A snap-action switch stores its energy in two telescopic struts, each with a coil spring round it. This part is the outer half of a strut and pivots on the driving cam. Distances run along the strut from the pivot's centre.

- Pivot: a 2.2 mm pin, 7 mm long, through the middle of a 3 mm thick arm whose end is rounded to 1.9 mm radius. The strut swings 74° each way and is pushed on from the end, without tools.
- Far pivot: 23.4 mm away at rest, 18.1 mm at the shortest.
- Inner half: a 2.4 mm rod, slightly tapered, whose tip is 9.1 mm away at rest and 3.8 mm at the shortest. Its spring seat is 2.1 mm short of the far pivot.
- Spring: 7 mm outside, 5 mm inside, 20 to 47 N, 18.1 mm long at rest.
- Height available across the strut: 7.4 mm.
- Greased; 100,000 a year.

The spring always pushes this part onto its pin, so the pivot needs no closed eye. An open fork is enough: a 2.3 mm groove with a round bottom, which simply pushes on. Its cheeks leave 3.3 mm for the 3 mm arm. At 47 N they bear on the pin at about 6 MPa, which greased acetal runs on easily.

A 7 mm flange behind the fork seats the spring 3.2 mm from the pivot and just fits the 7.4 mm height. From it a tube, 4.6 mm across at its root, runs inside the spring and guides the rod.

The tube is 12.2 mm long. At rest it still overlaps the rod by 6.3 mm, so the strut can't buckle. At the shortest it ends 0.6 mm from the rod's seat. Its 2.6 mm bore narrows inward with the draft, as the rod does.

Everything lies along one axis, so the mould pulls that way and parts behind the flange.

The model, in OpenSCAD:

```openscad
// Strut sleeve.

$fn = 96;

DRAFT = 0.6;
PLAY = 0.1;
CAM_T = 3;
EYE_R = 1.9;
TRUNNION_D = 2.2;
SLEEVE_D = 4.6;
SLEEVE_SEAT = 3.2;
ROD_D = 2.4;
GUIDE_L = 12.2;

back = EYE_R + 2 * PLAY;
flange = 7;  // outer diameter of the toggle spring
eps = 0.01;

// Upright slot from height z0 to z1, measured between the centres of its ends.
module slot(d, z0, z1) {
    hull()
        for (z = [z0, z1])
            translate([0, z]) circle(d = d);
}

// Fork that straddles the cam and sits on the trunnion.
module fork() {
    intersection() {
        difference() {
            rotate([90, 0, 0])
                linear_extrude(flange + 2 * eps, center = true)
                    difference() {
                        slot(SLEEVE_D, 0, 2 * back);
                        slot(TRUNNION_D + PLAY, -2 * back, 0);
                    }
            cube([flange, CAM_T + 3 * PLAY, 2 * (back + eps)], center = true);
        }
        translate([0, 0, -TRUNNION_D / 2])
            cylinder(d = flange, h = TRUNNION_D / 2 + back + eps);
    }
}

// Spring flange and drafted guide, with the drafted bore for the rod.
module guide() {
    top = SLEEVE_SEAT + GUIDE_L;
    bore_r = ROD_D / 2 + PLAY;
    rotate_extrude()
        polygon([
            [bore_r - (top - back) * tan(DRAFT), back],
            [flange / 2, back],
            [flange / 2, SLEEVE_SEAT],
            [SLEEVE_D / 2, SLEEVE_SEAT],
            [SLEEVE_D / 2 - GUIDE_L * tan(DRAFT), top],
            [bore_r, top]
        ]);
}

module sleeve() {
    union() {
        fork();
        guide();
    }
}

sleeve();
```
